- Holds twelve disc magnets under a well plate and gives the plate its seat.
- Datum: centre of the underside, z up, x lengthwise.
- Magnets: 10 mm across, 5 high, standing at z = 0 on a steel sheet, glued in. 4 x 3 grid at 26.2 mm, the long row along x.
- Plate: skirt 127.76 x 85.48 mm, pressed down with up to 30 N. Its well floors lie 1.0 mm or more above the skirt's foot. The magnets should come close to them and never touch.
- Steel sheet below: 127 x 85 x 1.5 mm, with the corners notched 6 mm square. Under it is the flat base.
- Round it: guides with a 128.5 x 86.3 mm opening.
- Screws, heads below the top face: M2.5 countersunk, head 5.6 across, at (±60, ±22.5); M3 socket, head 5.5 across and 3 high, at (±60, 0).
- Wiped with water or ethanol.
- Yearly need: 300.

Everything turns on one height: how far the 5 mm magnets stand above the plate's seat. At 4.2 mm thick the carrier leaves them 0.8 mm proud, 0.2 mm under the lowest wells, and the skirt takes the 30 N.

The material is 6061-T6, because a steel carrier would short the field past the magnets' sides. It is milled from plate. Holes and outline are cut from above, then the underside is faced to thickness, and the part is anodised.

At 128 x 86 mm it drops between the guides with 0.25 mm at each end and 0.15 mm at each side. The magnet holes are 10.2 mm, which leaves 0.1 mm all round for glue. The socket heads sit in counterbores 3.4 mm deep, 0.4 mm below the face, with 0.8 mm of metal under them. The corners are cut off at 6 mm, and there lips reach 1.4 mm down into the sheet's notches, 0.1 mm short of the base.

The part in build123d (millimetres):

```python
"""Carrier."""

from build123d import *

DECK_L, DECK_W, DECK_CORNER = 128, 86, 6
CARRIER_T = 4.2
LIP_H = 1.4  # the carrier's cut corners reach down past the sheet, just short of the base
BACKING_INSET = 0.5
WELL_PITCH, MAGNET_COLUMNS, MAGNET_ROWS = 13.1, 4, 3
MAGNET_HOLE = 10.2
MOUTH_CHAMFER = 0.2
SCREW_X, SCREW_Y = 60, 22.5
CSK_D = 6
CAP_HEAD_HOLE = 6
CAP_SINK = 3.4
CSK_CLEAR = 2.9
CAP_CLEAR = 3.4
MAGNETS = [(p.position.X, p.position.Y)
           for p in GridLocations(2 * WELL_PITCH, 2 * WELL_PITCH, MAGNET_COLUMNS, MAGNET_ROWS)]
CSK_SCREWS = [(i * SCREW_X, j * SCREW_Y) for i in (-1, 1) for j in (-1, 1)]
CAP_SCREWS = [(-SCREW_X, 0), (SCREW_X, 0)]
CORNERS = [(i * DECK_L / 2, j * DECK_W / 2) for i in (-1, 1) for j in (-1, 1)]


def deck_plan():
    with BuildSketch() as plan:
        Rectangle(DECK_L, DECK_W)
        chamfer(plan.vertices(), DECK_CORNER)
    return plan.sketch


def backing_plan(inset=BACKING_INSET):
    """The deck less the squares in which the carrier's lips stand."""
    with BuildSketch() as plan:
        Rectangle(DECK_L - 2 * inset, DECK_W - 2 * inset)
        with Locations(*CORNERS):
            Rectangle(2 * (DECK_CORNER + inset), 2 * (DECK_CORNER + inset), mode=Mode.SUBTRACT)
    return plan.sketch


with BuildPart() as carrier:
    extrude(deck_plan(), CARRIER_T)
    extrude(deck_plan() - backing_plan(0), LIP_H, dir=(0, 0, -1))
    with Locations(Plane.XY.offset(CARRIER_T)):
        with Locations(*MAGNETS):
            Hole(MAGNET_HOLE / 2)
        with Locations(*CAP_SCREWS):
            CounterBoreHole(CAP_CLEAR / 2, CAP_HEAD_HOLE / 2, CAP_SINK)
        chamfer(carrier.edges().filter_by(GeomType.CIRCLE).group_by(Axis.Z)[-1], MOUTH_CHAMFER)
        with Locations(*CSK_SCREWS):
            CounterSinkHole(CSK_CLEAR / 2, CSK_D / 2, counter_sink_angle=90)

result = carrier.part
```
